Design the cover that closes the underside of a micro servo and keeps its motor, board and lead in place. Depths are from its upper face, x from the middle of its length. The case above is 22.9 × 12.1 mm, with lips 0.6 mm high along the middle 16.6 mm of both sides and the middle 5.6 mm of the motor end, their outer faces 0.55 mm inside the outline. The motor, 10 mm wide and 8 mm over flats, ends 2.6 mm down at x = 6.25; a boss 3.6 mm across in the middle of that end reaches 3.2 mm, and its solder tags reach 3.9 mm. The board, 11.1 × 9.6 mm with its two corners at the lead's end cut out to a radius of 1.8 mm round the screws, has its underside 2.1 mm down at x = -4.6; two 1 mm pegs on the case above, 7.4 mm apart at x = -0.15, hold it and reach 2.4 mm down. A ribbon lead, 3.8 × 1.25 mm, leaves at the end where x is negative and will be pulled. Four 1 × 20 mm screws at 20.2 × 9.4 mm, with heads 1.9 mm across and 0.83 mm high, must reach 15.9 mm above the face. The cover may be 6 mm deep, and 300,000 are made yearly.

Motor and board are only lightly held by the case above, so the cover has to trap them and the lead as it closes. It is an ABS moulding 5.2 mm deep with a 1.1 mm floor, which leaves 0.2 mm under the motor's tags.

Four ledges stop 0.15 mm below the board and two posts stop 0.15 mm below the motor. Neither is squeezed, and neither can drop out of its seat. The lead's notch is 4.0 mm wide and 1.0 mm high: closing the case squeezes the ribbon by a fifth, and that grip takes a pull before the solder does.

The screw heads sit in open corners 1.1 mm deep, so they stay 0.27 mm inside the underside. A rebate 0.65 mm deep takes the lips with 0.05 mm of play. The rim is bevelled inside to lead motor and board in.

CAD program (CadQuery, mm):

```python
"""Bottom cover. Heights are measured from its underside; its upper face is at LOWER_SEAM."""

from math import radians, tan
import cadquery as cq

LENGTH, WIDTH, CORNER_R = 22.9, 12.1, 0.6
EDGE_R = 0.3
DRAFT = 0.6
WALL = 1.05
FLOOR = 1.1
LOWER_SEAM = 5.2
GEAR_DECK = 14.6  # underside of the deck in the case above, where the motor's other end stands
LIP = 0.5
LIP_LENGTH = 16.6
LIP_WIDTH = 5.6
LIP_PLAY = 0.05
REBATE_H = 0.65
RIB = 1.2
LEAD_IN = 0.3
STEEP = 60
MESHES = [(0.2, 9, 47), (0.2, 13, 47), (0.25, 12, 36), (0.3, 10, 30)]
CENTRES = [m * (small + large) / 2 for m, small, large in MESHES]
OUTPUT_X = -5.35
PIN_X = OUTPUT_X + CENTRES[3]
MOTOR_X = PIN_X + CENTRES[0]
END_FLOAT, SLIP = 0.15, 0.1
SCALLOP_END = 3.0
SCREW_PITCH_X, SCREW_PITCH_Y, SCREW_SEAT = 20.2, 9.4, 1.1
SCREW_HOLE = 1.15
SCREW_BOSS_D = 3.1
SCREW_RECESS_D = 2.3
MOTOR_D = 10.0
MOTOR_FLATS = 8.0
MOTOR_LENGTH = 12.0
MOTOR_Z = GEAR_DECK - MOTOR_LENGTH
MOTOR_POST_PITCH = 5.2
MOTOR_POST_W = 2.4
BOARD_WIDTH = 9.6
BOARD_Z = 3.1
BOARD_RIB_X = -7.4
BOARD_GRIP = 0.55
PEG_X = -0.15
NOTCH_W, NOTCH_H = 4.0, 1.0  # squeezes the lead's insulation by a fifth, which keeps a pull off the pads
SLOPE = tan(radians(DRAFT))


def from_below(z):
    return cq.Workplane(cq.Plane(origin=(0, 0, z), xDir=(1, 0, 0), normal=(0, 0, -1)))


def hanging(profile, z, depth, taper=DRAFT):
    """A profile extruded down from this height, with draft."""
    return from_below(z).placeSketch(profile).extrude(depth, taper=taper)


def room_outline(grow=0.0):
    """The inside of the case, round the four screw bosses."""
    return (
        cq.Sketch()
        .rect(LENGTH - 2 * (WALL - grow), WIDTH - 2 * (WALL - grow))
        .rarray(SCREW_PITCH_X, SCREW_PITCH_Y, 2, 2)
        .circle(SCREW_BOSS_D / 2 - grow, mode="s")
        .reset()
        .clean()
    )


def lip_outline(lower, play=0.0):
    """The outside of the lips on the case above; with play, their rebate. With lower set, as here, they leave out the lead's end."""
    across = LENGTH - 2 * (WALL - LIP - play)
    side_start = -LIP_LENGTH / 2 if lower else SCALLOP_END
    return (
        cq.Sketch()
        .push([((side_start + LIP_LENGTH / 2) / 2, 0)])
        .rect(LIP_LENGTH / 2 - side_start + 2 * play, WIDTH - 2 * (WALL - LIP - play))
        .reset()
        .push([(across / 4 if lower else 0, 0)])
        .rect(across / 2 if lower else across, LIP_WIDTH + 2 * play)
        .reset()
        .clean()
    )


def motor_outline(grow=0.0):
    return (
        cq.Sketch()
        .push([(MOTOR_X, 0)])
        .circle(MOTOR_D / 2 + grow)
        .rect(MOTOR_FLATS + 2 * grow, 2 * MOTOR_D, mode="i")
        .reset()
        .clean()
    )


def lead_notch():
    """The room of the lead in the cover's end wall; its mouth is flared."""
    half = [(NOTCH_W / 2, LOWER_SEAM - NOTCH_H), (NOTCH_W / 2 + NOTCH_H * SLOPE, LOWER_SEAM - LEAD_IN), (NOTCH_W / 2 + LEAD_IN, LOWER_SEAM)]
    return (
        cq.Workplane("YZ", origin=(-LENGTH / 2, 0, 0))
        .polyline(half + [(-y, z) for y, z in reversed(half)])
        .close()
        .extrude(1.5 * WALL, both=True)
    )


outside = cq.Sketch().rect(LENGTH, WIDTH).vertices().fillet(CORNER_R).reset()
cover = hanging(outside, LOWER_SEAM, LOWER_SEAM)

# the screw heads sit in open corners
corners = (
    cq.Sketch()
    .rarray(SCREW_PITCH_X - SCREW_RECESS_D + WIDTH, SCREW_PITCH_Y - SCREW_RECESS_D + WIDTH, 2, 2)
    .rect(WIDTH, WIDTH)
    .reset()
    .vertices()
    .fillet(SCREW_RECESS_D / 2)
    .reset()
)
cover = cover.cut(cq.Workplane("XY").placeSketch(corners).extrude(SCREW_SEAT, taper=DRAFT))
cover = cover.faces("<Z").edges().fillet(EDGE_R)
cover = cover.cut(hanging(room_outline(), LOWER_SEAM, LOWER_SEAM - FLOOR))
cover = cover.faces(cq.selectors.NearestToPointSelector((0, 0, FLOOR))).edges().fillet(EDGE_R)

# room for the motor's end, rebate for the lips, notch for the lead
cover = (
    cover.cut(hanging(motor_outline(SLIP / 2), LOWER_SEAM, LOWER_SEAM - MOTOR_Z + 2 * END_FLOAT))
    .cut(hanging(lip_outline(lower=True, play=LIP_PLAY), LOWER_SEAM, REBATE_H))
    .cut(lead_notch())
)

# the mouth and the rebate's floor are bevelled, and lead the board and the motor in
cover = cover.cut(hanging(room_outline(LEAD_IN), LOWER_SEAM, LEAD_IN + SLIP, taper=45)).cut(
    hanging(lip_outline(lower=True, play=LEAD_IN - LIP), LOWER_SEAM - REBATE_H, LEAD_IN + SLIP, taper=45)
)

# ledges that keep the board on its pegs
ledges = (
    cq.Workplane("XY", origin=(0, 0, FLOOR))
    .pushPoints([(x, y) for x in (BOARD_RIB_X, PEG_X) for y in (BOARD_WIDTH / 2, -BOARD_WIDTH / 2)])
    .rect(RIB, 2 * BOARD_GRIP)
    .extrude(BOARD_Z - END_FLOAT - FLOOR, taper=DRAFT)
)
cover = cover.union(ledges)

# posts that keep the motor from backing out of its seat
posts = (
    cq.Workplane("XY", origin=(MOTOR_X, 0, FLOOR))
    .pushPoints([(-MOTOR_POST_PITCH / 2, 0), (MOTOR_POST_PITCH / 2, 0)])
    .rect(RIB, MOTOR_POST_W)
    .extrude(MOTOR_Z - END_FLOAT - FLOOR, taper=DRAFT)
)
cover = cover.union(posts)

# screw holes
cover = (
    cover.copyWorkplane(from_below(SCREW_SEAT))
    .rarray(SCREW_PITCH_X, SCREW_PITCH_Y, 2, 2)
    .cskHole(SCREW_HOLE, SCREW_HOLE + 2 * LEAD_IN * tan(radians(STEEP / 2)), STEEP, depth=LOWER_SEAM)
)

result = cover
```
